On a sprayer's filling lid this part holds the lid down on its foam gasket and is opened with a thumb. It hangs on a 3 mm spring pin between two ears of the lid, 30.8 mm apart. Taking the pin's axis as datum, it must catch under a fixed ledge, 4 mm thick, whose lower face is 22 mm below and whose outer edge is straight below the pin. The gasket lifts the lid with 75 N, half of which comes here and half to the hinge opposite. It must not work open in flight, and it is wetted with pesticide. Annual quantity: 4000.

The catch is a hook that pulls 38 N for months, so it shouldn't creep, and it must have no wish to turn. The hook's flat land therefore grips 3 mm beneath the ledge, up to the ledge's outer edge straight under the pin. If the hook starts to turn, it bears on that edge, where the pull has no lever about the pin.

PA6-GF30 stands the constant load. The shank is about 3 mm thick and 30 wide. The load line passes 2.7 mm beside its middle, which makes only about 3 MPa.

Inward of the land a ramp falls by 2.4 mm, so the hook slips under the ledge and draws the lid down as it is swung in. A tail sticks out 16 mm for the thumb.

The profile is constant across the width, so it is moulded in that direction with a parting in the middle and no slides. The pin's hole is drawn from both sides. It is narrowest at the parting, 2.95 mm, to grip a solid 3 mm pin there lightly, so an open catch doesn't flap. The spring pin would miss this: a slotted one is 3.3 to 3.5 mm thick until it is driven in, at least 0.35 mm over the hole, so between the ears it would spread and grip the catch hard, where a thumb should turn it. The lid's designer is therefore asked to put a solid stainless pin in its place, 3 x 40 mm, knurled over 4 mm at one end to hold in its ear. The hole is drawn for that pin.

The model, in CadQuery:

```python
"""Lid catch. Drawn with x outward, y up and z along the pin, whose axis is at x = 113, y = 6 (y and z in the code): an eye on the pin, a tail for the thumb, and a hook with a ramp whose land bears right under the pin, so that the gasket can't turn it open."""

import math
import cadquery as cq

GRIP = 0.1                       # a solid pin is half this much over its hole at the parting
CATCH_PIN = (113, 6)
LID_PIN_D = 3
CATCH_W = 30
COLLAR_SKIRT = 16


def outline(corners, height, inset=0):
    """The wire of a counterclockwise outline at a height, moved in by inset."""
    spots = [cq.Vector(c[0], c[1]) for c in corners]
    runs = []
    for corner, before, p, after in zip(corners, spots[-1:] + spots[:-1], spots, spots[1:] + spots[:1]):
        a, b = (p - before).normalized(), (after - p).normalized()
        p = p + cq.Vector(-a.y - b.y, a.x + b.x) * (inset / (1 + a.dot(b)))
        if len(corner) < 3:
            runs.append([p])
            continue
        r, half = corner[2] - math.copysign(inset, a.cross(b).z), a.getAngle(b) / 2
        reach = r * math.tan(half)
        runs.append([p - a * reach, p + (b - a).normalized() * (r / math.cos(half) - r), p + b * reach])

    start = runs[0][0]
    wire = cq.Workplane("XY", origin=(0, 0, height)).moveTo(start.x, start.y)
    for i, run in enumerate(runs):
        if i > 0:
            wire = wire.lineTo(run[0].x, run[0].y)
        if len(run) == 3:
            wire = wire.threePointArc((run[1].x, run[1].y), (run[2].x, run[2].y))
    return wire.close().val()


def twin_pad(corners, z, draft):
    """An outline on a parting at z = 0, raised by z to both sides."""
    wires = [outline(corners, h, abs(h) * math.tan(math.radians(draft))) for h in (-z, 0, z)]
    return cq.Workplane(obj=cq.Solid.makeLoft(wires, True))


(y, z), hook = CATCH_PIN, -COLLAR_SKIRT
catch = twin_pad([(y - 4, z + 4, 3.5), (y - 4, z - 4, 3), (y + 1.2, z - 6), (y + 0.7, hook + 0.4), (y + 0.3, hook), (y - 3, hook), (y - 8, hook - 2.4), (y - 7.4, hook - 3.8),
                  (y + 3, hook - 3.8), (y + 15, hook - 9), (y + 16.2, hook - 6.3), (y + 4.2, hook + 0.3, 4), (y + 4.2, z + 4, 3.5)], CATCH_W / 2, 0.7)

# the pin's hole widens from the parting to both ends
hole_r = (LID_PIN_D - GRIP / 2) / 2
end_r = hole_r + CATCH_W / 2 * math.tan(math.radians(0.8))
pin_hole = (
    cq.Workplane("XZ", origin=(y, z, 0))
    .polyline([(0, -CATCH_W / 2), (end_r, -CATCH_W / 2), (hole_r, 0), (end_r, CATCH_W / 2), (0, CATCH_W / 2)])
    .close()
    .revolve(360, (0, 0, 0), (0, 1, 0))
)

result = catch.cut(pin_hole)
```
